At each end of an oil-filled conveyor drum a 35 x 50 x 7 double-lip seal turns at 275 rpm round a standing shaft of stainless steel 304, and this sleeve gives its lips a running surface that can be renewed from outside. The shaft's journal is ground to 29.97 mm and carries a circlip; measured outward from that clip, the lips run between 1.5 and 9.2 mm as the drum floats, a labyrinth collar rests against the sleeve's end at 12.5 mm, and a turning ring bored to 36 mm surrounds that end. Oil lies on one side, traces of wash water and detergent may reach the other, the seal is pushed on after the sleeve, and 4,000 are needed a year.

Lips rubbing at π × 0.035 m × 275 / 60 = 0.5 m/s would in time groove a soft shaft. I put that wear on a sleeve of 420, a stainless steel that can be hardened, as 304 cannot. It is turned, hardened, ground in the bore, plunge ground where the lips run, and passivated against the wash water. The bore is ground after hardening because that can move it by as much as its fit of 0.02.

The bore is 29.95, so it sits 0.02 tight: light enough to draw off for renewal. The 304 shaft grows more than 420 when warm, so the fit does not loosen. A 0.5 chamfer at the inner end starts it on the journal.

Its length of 12.5 reaches from circlip to collar. The full 35 mm diameter runs for 9.9 of that, less 0.1 for a rounded edge, and covers the whole travel of the lips, which need 9.2. The last 2.6 tapers to 32, at 30 degrees, and faces outward because the seal arrives from there; a square edge could cut or fold a lip. A relaxed lip is a millimetre or more narrower than its shaft and could still catch on the edge of a taper that began at 33.9, so this one begins 3 mm smaller than the shaft, as seals of this size want. Both its edges are rounded 0.3, the one at 35 after grinding.

The part in build123d (millimetres):

```python
"""Seal sleeve. z runs into the drum: the end at the circlip is at z = 11.5, the outer end at z = -1."""

from build123d import *

def C(size):
    return chamfer, size


def R(size):
    return fillet, size


LIGHT_FIT = 0.02
SEAL_BORE = 35
SHAFT_CLIPS = {30: (1.5, 28.6, 1.6, 5, 3.5), 20: (1.2, 19, 1.3, 4, 2.6), 17: (1, 16.2, 1.1, 3.8, 2.3), 15: (1, 14.3, 1.1, 3.6, 2.2)}  # DIN 471
MAIN_Z = 13
SHAFT_D = 30
JOURNAL_D = SHAFT_D - 0.03  # f6: the bearing's standing ring slides on it, also when warm
LABYRINTH_END_GAP = 1  # also the least that the rear end can float to
SLEEVE_Z, SLEEVE_END_Z, SLEEVE_BORE = -LABYRINTH_END_GAP, MAIN_Z - SHAFT_CLIPS[SHAFT_D][0], JOURNAL_D - LIGHT_FIT  # it stops on the circlip
SLEEVE_OUTSIDE = [(SEAL_BORE - 3, SLEEVE_Z, R(0.3)), (SEAL_BORE, SLEEVE_Z + 2.6, R(0.3)), (SEAL_BORE, SLEEVE_END_Z)]  # 30 degree lead-in for the lips
SLEEVE_INSIDE = [(SLEEVE_BORE, SLEEVE_Z), (SLEEVE_BORE, SLEEVE_END_Z, C(0.5))]


def half_section(corners):
    with BuildSketch(Plane.XZ) as section:
        Polygon(*[(d / 2, z) for d, z, *_ in corners], align=None)
        for d, z, (edge, size) in [corner for corner in corners if len(corner) == 3]:
            edge(section.vertices().sort_by_distance((d / 2, z))[0], size)
    return section.sketch.faces()[0]


corners = SLEEVE_OUTSIDE + SLEEVE_INSIDE[::-1]

with BuildPart() as piece:
    revolve(half_section(corners), Axis.Z)

result = piece.part
```
